- Keeps a ball bearing in its seat inside a robot's arm; the bearing carries the rear end of the wrist's drive tubes.
- Bearing: 50 × 80 × 16 mm, its outer ring flush with the seat's face.
- A pulley hub, 62 mm across, turns through the middle.
- Round the seat is a pocket 90 mm across and 3 mm deep. Two more pockets, 19.5 mm across and equally deep, lie 51 mm above and below the centre, over solid metal.
- From 12 mm behind the face the hub grows to 72 mm.
- Axial load: 12 kg of tubes and pulleys, at 5 g in a crash about 600 N.
- Dry belt room.
- 400 a year.

It only has to press on the outer ring and touch nothing that turns. A 73 mm hole overlaps the 80 mm ring by 3.5 mm all round and leaves 5.5 mm to the turning hub.

The body is 86 mm across, so it drops into the 90 mm pocket with 2 mm to spare. Two ears reach into the small pockets, each with a 6.6 mm hole for an M6 screw. The tightest spots are beside the ears, where the plate passes the points of metal between the pockets by just under 0.5 mm; that is still more than the 0.3 mm it can shift on its screws. Two screws are plenty for 600 N.

The bearing pushes the plate off the face, so only the two screws hold it, and the stiff outer ring bears on it beside the ears. At worst half of the 600 N acts at the edge of the big hole, 14.5 mm from a screw. That bends the ear, with 7.4 mm of metal left beside its screw hole, to about 220 MPa, and S235 yields at 235. Four millimetres is enough, and gives by only a few hundredths of a millimetre. With an M6 head on top it stands 10 mm off the face, short of the wider hub.

A flat outline like this is laser-cut in one go. Small radii where the ears join keep the corners from tearing. Tumbling takes off the burrs, which would otherwise end up in the bearing, and zinc keeps rust away.

CAD program (FreeCAD, mm):

```python
"""Bearing retainer. Holds the drive tubes' bearing in the arm's web."""

import math
import FreeCAD as App
import Part
from FreeCAD import Vector

CLEAR = {3: 3.4, 4: 4.5, 5: 5.5, 6: 6.6, 8: 9, 10: 11, 12: 13.5, 16: 17.5, 20: 22, 24: 26}


def wrap_round(circles):
    """A flat face whose edge runs anticlockwise round circles (x, y, radius); a negative radius is a hollow."""
    rounds = [(Vector(x, y, 0), r) for x, y, r in circles]
    normals = [math.atan2((b - a).y, (b - a).x) - math.acos((p - q) / (b - a).Length) for (a, p), (b, q) in zip(rounds, rounds[1:] + rounds[:1])]
    edges = []
    for k, ((centre, r), (ahead, q)) in enumerate(zip(rounds, rounds[1:] + rounds[:1])):
        sweep = (normals[k] - normals[k - 1]) % math.copysign(math.tau, r)
        ways = [Vector(math.cos(t), math.sin(t), 0) for t in (normals[k - 1], normals[k - 1] + sweep / 2, normals[k])]
        edges += [Part.Arc(*(centre + way * r for way in ways)).toShape(), Part.LineSegment(centre + ways[2] * r, ahead + ways[2] * q).toShape()]
    return Part.Face(Part.Wire(edges))


BEARING_SCREWS = ((0, -51), (0, 51))
RETAINER = 4

(_, reach) = BEARING_SCREWS[1]
half = [(0, 0, 43), (9.5, 45.5, -3), (0, reach, 7), (-9.5, 45.5, -3)]
retainer = wrap_round(half + [(-x, -y, r) for x, y, r in half]).extrude(Vector(0, 0, RETAINER))
retainer = retainer.cut(Part.makeCylinder(73 / 2, RETAINER))
for x, y in BEARING_SCREWS:
    retainer = retainer.cut(Part.makeCylinder(CLEAR[6] / 2, RETAINER, Vector(x, y, 0)))

result = retainer
Part.show(result)
```
